- A person stands on this part, and it also ties the two sides of a ladder frame together and keeps them square.
- The sides are hollow aluminium stiles with 1.4 mm walls. From the rung's middle, their inner faces are at 168.75 mm and their outer faces at 195.25 mm.
- Each stile has a 27.2 mm square opening with 5.5 mm corners through both walls.
- Load: 1,470 N at mid-length, either within 25 degrees of the stiles' line (leaning ladder) or square to them (platform).
- Feet may be wet or muddy. The rung must neither turn nor work loose.
- Heat would soften the stiles, which are highly stressed at the openings.
- 600,000 a year.

Heat is ruled out, so the joint has to be formed cold. I use an extruded 6063-T6 tube, sawn with spare length and expanded in place. It fills the 27.2 mm opening, swells to a 31 mm bulge against the inner face and is rolled to a 34 mm lip over the outer one. The stile is trapped between them, and the square opening stops the rung from turning.

Between the stiles the tube is 26 mm square with a 1.4 mm wall. Treated as simply supported over 364 mm, it carries 134 Nm and, ribs included, reaches 133 MPa under a load square to a face, or about 155 at a lean of 65 degrees, against a yield of 170.

Four low ribs, 0.4 mm high, on each of the four faces give grip. Two of the faces are stood on when the ladder leans, and the other two when it is a platform; if these were smooth, wet or muddy feet could slip on them. At 26.8 mm across the ribs, either way, the tube still passes through the 27.2 mm opening. The lip has 11 mm corners to limit its stretch, yet its edge still grows by 23%, so first articles must show that it doesn't split.

The model, in FreeCAD:

```python
"""Rung. As set: each end is expanded into the stile, with a bulge inside it and a lip outside."""

import math

import FreeCAD as App
import Part
from FreeCAD import Vector

TRACK = 364  # between the stiles' middles
WALL = 1.4  # of the stiles and the rung
STILE_W = 26.5
RUNG_W, RUNG_R = 26, 5
RIB_W, RIB_H, RIB_SLOPE, RIB_PITCH, RIBS = 3.2, 0.4, 20, 4, 4  # on all four faces, as each is a tread
RUNG_HOLE, RUNG_HOLE_R = 27.2, 5.5  # under the lip
LIP_W, LIP_R, BULGE_W, BULGE_L = 34, 11, 31, 3


def rounded_bar(width, radius, z, length):
    """A square bar with rounded corners, from height z up."""
    bar = Part.makeBox(width, width, length, Vector(-width / 2, -width / 2, z))
    return bar.makeFillet(radius, [e for e in bar.Edges if e.BoundBox.ZLength > length / 2])


inside, outside = (TRACK - STILE_W) / 2, (TRACK + STILE_W) / 2

bulge = rounded_bar(BULGE_W, LIP_R - (LIP_W - BULGE_W) / 2, inside - BULGE_L, BULGE_L)
bottom_face = min(bulge.Faces, key=lambda f: f.CenterOfMass.z)
bulge = bulge.makeFillet(WALL, bottom_face.Edges)

end = bulge.multiFuse([
    rounded_bar(RUNG_HOLE, RUNG_HOLE_R, inside, STILE_W),
    rounded_bar(LIP_W, LIP_R, outside, WALL),
])
end = end.cut(rounded_bar(RUNG_HOLE - 2 * WALL, RUNG_HOLE_R - WALL, 0, TRACK)).removeSplitter()
top_face = max(end.Faces, key=lambda f: f.CenterOfMass.z)
end = end.makeFillet(0.8 * WALL, top_face.Edges)

# Each rib profile reaches across the rung, from tread to tread; a quarter turn gives the other two treads theirs
half = inside - BULGE_L
tread, crest = RUNG_W / 2, RUNG_W / 2 + RIB_H
foot = RIB_W / 2
top = foot - RIB_H / math.tan(math.radians(RIB_SLOPE))
profile = [
    (tread, -foot), (crest, -top), (crest, top), (tread, foot),
    (-tread, foot), (-crest, top), (-crest, -top), (-tread, -foot),
]
points = [Vector(x, y, -half) for x, y in profile]
rib = Part.Face(Part.makePolygon(points + points[:1])).extrude(Vector(0, 0, 2 * half))
ribs = [rib.translated(Vector(0, (i - (RIBS - 1) / 2) * RIB_PITCH, 0)) for i in range(RIBS)]
ribs += [r.rotated(Vector(0, 0, 0), Vector(0, 0, 1), 90) for r in ribs]

rung = rounded_bar(RUNG_W, RUNG_R, -half, 2 * half).multiFuse(ribs).removeSplitter()
rung = rung.cut(rounded_bar(RUNG_W - 2 * WALL, RUNG_R - WALL, -half, 2 * half))
rung = rung.multiFuse([end, end.mirror(Vector(0, 0, 0), Vector(0, 0, 1))]).removeSplitter()

result = rung
Part.show(result)
```
